This part closes the top of a gearbox in a toy robot's shoulders and guides the shaft that turns the head. Heights count from the middle plane of the frame below, positions in mm rearward and sideways from the neck axis. The frame's upper face is at 0.8, and it runs from −20.7 to 46. In front, a brick of the collar has its rear face at −14.4, from height 10.8 up. The lid also covers the motor at (32.76, −0.07), whose cup, 22.3 mm long and 17.3 mm wide, reaches 7.8 and whose pinion reaches 15.95. The output gear's hub, about 6.8 mm in diameter, ends at 14.7, and a cross axle 4.7 mm across leaves it upward. Four 2 mm steel pins stand at (7.68, −7.16), (11.62, 0.93), (17.99, 7.29) and (23.77, 0.40), ending at 13.4, 13.4, 16.0 and 17.3; the gears on them reach 7.3, 10.1, 12.9 and 15.7. Screws of 2.2 mm come from below at (−10.5, ±12.1) and (42.2, ±12.1) and reach 7.5. The outside must end level with the shoulder deck at 18.7 and fit between walls 32 mm apart. A child may pull the head straight off. Grease must stay in. Make 60,000 a year.

I make the lid an open ABS box, 60.3 × 31.8 mm with 1.3 mm walls, parted at its rim; nothing on it needs a slide.

The hub turns in a sleeve of 7.1 mm bore and 2.4 mm length that hangs from the roof. Above it the hole narrows to 5.2 mm, which passes the axle but leaves a shoulder 0.2 mm over the hub. When the head is pulled off, the gear stops there and stays in mesh.

A boss hangs down over each pin and ends 0.2 mm above its gear, so it also keeps the gear from climbing. The holes are 2.2 mm at the mouth, and the first 2.3 mm, for 2 mm pins: the pins are placed by the frame, and this room is meant to take up the scatter between two mouldings while still backing a pin that bends. Draft narrows the holes to 2.14 mm or more at the ends of the last three pins. The first hole is the deepest: from a mouth of 2.2 mm it would narrow to 2.08 mm at its pin's end, and the 0.04 mm a side left there would be too little for the scatter. Its mouth of 2.3 mm leaves 0.09 mm a side at the pin's end.

Four corner bosses have 1.8 mm pilot holes, which the screws enter by 6.7 mm, point included. Apart from the axle's hole, roof and walls are closed, which keeps the grease in.

CAD program (build123d, mm):

```python
"""Neck lid."""

import math
from build123d import *

PITCH = 8
PLAY = 0.1  # each side of a brick stands back from the grid
DRAFT = 0.6
MODULE = 0.5
PINION_TEETH = 10
WHEEL_TEETH = 26
OUTPUT_TEETH = 32
WHEEL_W = 2.5
FIRST_LAYER = 4.8  # underside of the wheel next to the output
GEAR_STEP = 2.8  # from one layer of wheels to the next
GEAR_PIN_REST = 2.2  # the hole in the shell that backs a pin's free end
DEEP_PIN_REST = 2.3  # the same for the first pin, whose hole is the deepest and loses most to draft
GEAR_BOSS_D = 4
GEAR_FLOAT = 0.2
OUTPUT_Z = 1.1  # gearbox heights count from the middle of the motor frame
OUTPUT_HUB = (6.9, 14.7)  # diameter, upper end
OUTPUT_SLEEVE = (7.1, 9.4, 2.4)  # bore, outside, length of the hub's bearing
AXLE_CLEAR = 5.2
MOTOR_SHAFT = (2, 9)
SHELL = 1.3
FRAME_T = 1.6
CRADLE = 1  # wall round a motor's can
SCREW_PILOT = 1.7
SCREW_BOSS = 4.4
CORNER = 0.6  # radius in the corners of a shell
NECK_HEADINGS = (-43, 64, 45, -50, -3)
NECK_ENDS = (-20.7, -14.3, 19, 46)  # front of tub, front of lid, step of the tub, rear
NECK_TOP = 18.7
NECK_SCREWS = [(along, way * 12.1) for along in (-10.5, 42.2) for way in (1, -1)]
NECK_PIN_FLOOR = -2.6  # the two pins of the last mesh are seated so deep


def span(studs):
    return studs * PITCH - 2 * PLAY


def rectangle(wide, long, radius=0, at=(0, 0)):
    with BuildSketch() as outline:
        with Locations(at):
            RectangleRounded(wide, long, radius) if radius else Rectangle(wide, long)
    return outline.sketch


def circles(diameter, spots=((0, 0),)):
    with BuildSketch() as outline:
        with Locations(*spots):
            Circle(diameter / 2)
    return outline.sketch


def inset(outline, by):
    with BuildSketch() as smaller:
        add(outline)
        offset(amount=-by, kind=Kind.INTERSECTION)
    return smaller.sketch


def pull(outline, start, end, draft=0, mode=Mode.ADD):
    """Extrudes an outline from one height to another; with draft it narrows on the way."""
    way = math.copysign(1, end - start)
    for face in outline.faces():
        face = face if face.normal_at().Z * way > 0 else -face
        extrude(Pos(0, 0, start) * face, abs(end - start), taper=draft, mode=mode)


def train(headings):
    """The axes of a gear train, from the output to the motor."""
    axes = [Vector(0, 0)]
    for k, heading in enumerate(headings):
        distance = MODULE * (PINION_TEETH + (WHEEL_TEETH if k else OUTPUT_TEETH)) / 2
        axes.append(axes[-1] + Vector(distance, 0).rotate(Axis.Z, heading))
    return [(axis.X, axis.Y) for axis in axes]


def layer(k):
    """Height of the underside of the k-th wheel, counted from the output."""
    return FIRST_LAYER + (k - 1) * GEAR_STEP if k else OUTPUT_Z


def motor_face(headings):
    return layer(len(headings) - 1) + WHEEL_W - MOTOR_SHAFT[1] - 0.3


def pin_seat(headings, k):
    """Lower end and length of the steel pin under the k-th gear."""
    if k == len(headings) - 1:
        return motor_face(headings) + CRADLE - PLAY, 10
    if headings == NECK_HEADINGS and k < 2:
        return NECK_PIN_FLOOR, 16 if k else 8
    return (-0.6 if k < 3 else 2), 14


def hollow_out(plan, start, end, radius=CORNER):
    """Takes out a room that is open at start, with a radius in its corners and round its floor."""
    with BuildSketch() as rounded:
        add(plan)
        if len(plan.vertices()) > 1:
            fillet(rounded.vertices(), 2 * radius)
    with BuildPart() as room:
        pull(rounded.sketch, start, end, DRAFT)
        fillet(room.edges().group_by(Axis.Z)[-1 if end > start else 0], radius)
    add(room.part, mode=Mode.SUBTRACT)


def case(plan, start, end):
    """An open shell from the rim at start to its closed face at end."""
    pull(plan, start, end, DRAFT)
    hollow_out(inset(plan, SHELL), start, end - math.copysign(SHELL, end - start))


def gear_seats(headings, top):
    """Under the closed face of a gear case: the output's bearing, and a boss for each pin."""
    bore, outside, long = OUTPUT_SLEEVE
    shoulder = OUTPUT_HUB[1] + GEAR_FLOAT
    pull(circles(outside), top - PLAY, shoulder - long, DRAFT)
    pull(circles(bore), shoulder, 0, mode=Mode.SUBTRACT)
    pull(circles(AXLE_CLEAR), 0, top, mode=Mode.SUBTRACT)
    for k, axis in enumerate(train(headings)[1:-1], 1):
        foot = layer(k) + WHEEL_W + GEAR_FLOAT
        pull(circles(GEAR_BOSS_D, [axis]), foot, top - PLAY, -DRAFT)
        pull(circles(GEAR_PIN_REST if k > 1 else DEEP_PIN_REST, [axis]), foot, sum(pin_seat(headings, k)) + PLAY, DRAFT, Mode.SUBTRACT)


def bosses(diameter, spots, rim, face, plan=None):
    """Round bosses from a shell's rim to its closed face; with plan, each is filled into its corner."""
    pull(circles(diameter, spots), rim, face, -DRAFT)
    for spot in spots if plan else ():
        corner = Vector(plan.vertices().sort_by_distance((*spot, 0))[0]) - Vector(spot)
        fill = abs(corner.X) - SHELL / 2
        pull(rectangle(fill, fill, at=(spot[0] + math.copysign(fill / 2, corner.X), spot[1] + math.copysign(fill / 2, corner.Y))), rim, face, -DRAFT)


def screw_bosses(spots, rim, face, plan):
    """Bosses with pilot holes for screws that enter at rim."""
    bosses(SCREW_BOSS, spots, rim, face, plan)
    pull(circles(SCREW_PILOT + PLAY, spots), rim, face - SHELL, DRAFT, Mode.SUBTRACT)


def neck_plan(first, last=NECK_ENDS[-1]):
    return rectangle(last - first, span(4), at=((first + last) / 2, 0))


with BuildPart() as piece:
    case(neck_plan(NECK_ENDS[1]), FRAME_T / 2, NECK_TOP)
    gear_seats(NECK_HEADINGS, NECK_TOP)
    screw_bosses(NECK_SCREWS, FRAME_T / 2, NECK_TOP, neck_plan(NECK_ENDS[1]))

result = piece.part
```
